A badge is wanted for the flat end wall of an outdoor grill's barrel, to give the plain steel a bright focal point. It is held by two 4.2 mm tapping screws with 8 mm heads, 114 mm apart on a level line, whose midpoint lies 163 mm above the barrel's axis; the wall is flat out to a radius of 236 mm from that axis. It carries no load, but sees rain and a painted steel wall at up to about 250 °C, and 20,000 are needed a year.

With no load to carry, looks and weather decide. Stainless 304 stays bright in rain without a coating that heat could discolour, and 0.8 mm is enough for a flat disc held at two points.

The wall leaves a radius of 236 − 163 = 73 mm. A disc 136 mm across keeps 5 mm inside the flat, and leaves 7 mm of metal outside each screw head.

The holes are 4.8 mm for 4.2 mm screws. Stainless grows more than the wall behind it: 114 mm × 5 millionths × 230 K is 0.13 mm, which the clearance takes up, so the disc needn't buckle. It is pierced and blanked in one press tool, then polished.

CAD program (CadQuery, mm):

```python
"""Emblem. Its back lies on z = 0, centred between the screws; y runs level along the wall and x points down, with the barrel's axis at x = 163."""

import cadquery as cq

THIN = 0.8
CLEAR = 4.8
EMBLEM_D = 136
EMBLEM_SPAN = 114
SIDES = (-1, 1)
EMBLEM_SCREWS = [(0, s * EMBLEM_SPAN / 2) for s in SIDES]


emblem = (
    cq.Workplane("XY")
    .circle(EMBLEM_D / 2)
    .pushPoints(EMBLEM_SCREWS)
    .circle(CLEAR / 2)
    .extrude(THIN)
)

result = emblem
```
